- Carries a router's control board on the back of a horizontal aluminium beam, and cools two power diodes.
- Datum: the board's middle, which is also the middle of the beam's 40 mm high face; u to the right, v up.
- Beam: two slots along it at v ±10 take M5 slot nuts.
- Board: 140 x 66 mm, on six 10 mm pillars with M3 threads at u ±66 and 19.5, v ±29. The pillars' screws come from the beam's side.
- Diodes: they lie flat on the plate with their leads bent into the board. M3 screws at (-54.5, 39.1) and (-40.8, 36.6). The larger body and its pad reach up to v 45.7. Together they give off 6 W.
- Nothing may hang below v -40.
- For 500 machines a year.

Heat decides the material. The diodes' 6 W must flow about 15 mm down to the beam's edge. Through 3 mm 6061-T6, over the 27 mm that the diodes cover, the drop is 6 x 0.015 / (167 x 0.027 x 0.003) = 6.7 K. The beam then spreads the heat.

The plate is a laser-cut rectangle, 140 x 80 mm, anodised black. It matches the board's width and lower edge but reaches 14 mm above it, to v 47, so the diodes lie fully on metal and their screws stay in reach above the board.

Six 3.4 mm holes take the pillars' screws, whose heads clear the beam's edges at v ±20. Two 5.5 mm holes at (-45, -10) and (45, 10) use one slot each, so the plate can't swing. The diodes' holes are tapped M3 in the plate, which saves nuts behind it.

CAD program (build123d, mm):

```python
"""Board plate. It carries the board, and takes the heat of the spindle's diodes into the rear beam."""

from build123d import *

CELL = 20
M3_CLEAR = 3.4
M5_CLEAR = 5.5
BOARD = (140, 66, 1.6)
BOARD_R = 2
BOARD_POST_X = 19.5
BOARD_CORNERS = [(x * 66, y * 29) for x in (-1, 1) for y in (-1, 1)]
BOARD_POSTS = [(BOARD_POST_X, y) for _, y in BOARD_CORNERS[:2]]
BOARD_HOLES = BOARD_CORNERS + BOARD_POSTS
BOARD_PLATE_T = 3
BOARD_PLATE_UP = 14  # it reaches so far above the board, to carry the spindle's diodes
BOARD_PLATE_HOLES = [(-45, -CELL / 2), (45, CELL / 2)]
DIODES = {
    "Blocking diode": (-54.5, (15.9, 21, 5), (21, 5), (3.6, 14.8), (10.9, 1.2, 1.5), 0.3),
    "Freewheel diode": (-40.8, (10.2, 8.5, 4.6), (15.5, 2.7), (3.3, 12.3), (5.08, 0.8, 1.2), 0),
}
DIODE_ROW = 19.8  # of their holes in the board
DIODE_BEND = 4.5
DIODE_SCREWS = [(x, DIODE_ROW + DIODE_BEND + hole[1]) for x, _, _, hole, _, _ in DIODES.values()]

with BuildPart() as plate:
    with BuildSketch():
        with Locations((0, BOARD_PLATE_UP / 2)):
            RectangleRounded(BOARD[0], BOARD[1] + BOARD_PLATE_UP, BOARD_R)
    extrude(amount=BOARD_PLATE_T)
    with Locations(*BOARD_HOLES):
        Hole(M3_CLEAR / 2)
    with Locations(*BOARD_PLATE_HOLES):
        Hole(M5_CLEAR / 2)
    with Locations(*DIODE_SCREWS):
        Hole(3 / 2)  # M3

result = plate.part
```
